Please design the seat that holds a shoulder gearbox in the welded leg of a washdown robot. It stands in a 6.35 mm stainless plate with a 124.2 mm bore, and there are three per robot, 900 a year.

The gearbox comes from the outer side. Its pilot is 90 mm in diameter and 16 mm long. Its 118 mm flange, 7 mm thick, bears on your outer face and is held by sixteen M5 × 16 screws on a 109 mm circle, the first at 4° above a line through the gearbox's axis that rises 12° from level toward the robot's centre. A 90 × 2 mm O-ring must keep hose water out between the two.

The joint carries 230 N m, reversing. The three gearbox axes must be true to each other in the finished body, although welding will distort it.

Sixteen threads and a long pilot need more depth than a 6.35 mm plate has, so the seat is a separate 304 ring, 16 mm thick. It is turned with stock left on, welded in, and only then bored, faced and tapped, because no ring would stay true through the welding.

The front part is 124 mm in diameter and fills the plate's bore. Behind it a 130 mm collar stops against the plate's inner face and sets the depth.

The screws reach 16 − 7 = 9 mm into the ring. I tap 10.5 mm and drill 12.9, so the holes stay blind and no water passes along a thread. Each screw's share of the torque is 230/(16 × 0.0545) = 264 N.

The O-ring lies in a step at the mouth of the bore, 1.6 mm deep and 2.6 mm wide. That squeezes the 2 mm cord by a fifth, and an open step is easier to cut and clean than a groove.

The model, in OpenSCAD:

```openscad
/*
Main seat. z = 0 is the outer face and +z points into the leg; x points toward the robot's centre, 12 degrees above level.

The three seats are finished last, in the welded body, from the faces of the three bosses by which it hangs from the ceiling.
*/

$fn = 96;
eps = 0.01;

plate_t = 6.35;
pitch = 0.8;  // M5
tap_drill = 4.2;
run_out = 3;  // pitches drilled past a blind thread
drill_point = 140;
lead = 0.5;  // lead-in chamfers

// Main gearbox
flange_t = 7;
pilot = 90;
circle_d = 109;
count = 16;
screw = 5;
screw_l = 16;
seat_d = 124;
seat_t = 16;

seat_collar = 3;
seat_clock = 4;
o_groove = [1.6, 2.6];

seat_thread_l = screw_l - flange_t + 1.5;
main_seat_d = seat_d + 2 * seat_collar;


function drill_tip(diameter) = diameter / 2 / tan(drill_point / 2);

// A blind threaded hole, up along +z, with the drill's point.
module tapped(thread, depth) {
    drill_depth = depth + run_out * pitch;
    rotate_extrude()
        polygon([
            [0, -eps],
            [thread / 2, -eps],
            [thread / 2, depth],
            [tap_drill / 2, depth],
            [tap_drill / 2, drill_depth],
            [0, drill_depth + drill_tip(tap_drill)]
        ]);
}

// (radius, z) points, for a revolve about z.
module seat_section(collar) {
    bore = pilot / 2;
    groove = bore + o_groove[0];
    rim = seat_d / 2;
    polygon([
        [groove + lead, 0],
        [rim - lead, 0],
        [rim, lead],
        [rim, plate_t],
        [collar / 2, plate_t],
        [collar / 2, seat_t],
        [bore, seat_t],
        [bore, o_groove[1]],
        [groove, o_groove[1]],
        [groove, lead]
    ]);
}

difference() {
    rotate_extrude($fn = 360)
        seat_section(main_seat_d);
    for (i = [0 : count - 1])
        rotate([0, 0, seat_clock + 360 * i / count])
            translate([circle_d / 2, 0, 0])
                tapped(screw, seat_thread_l);
}
```
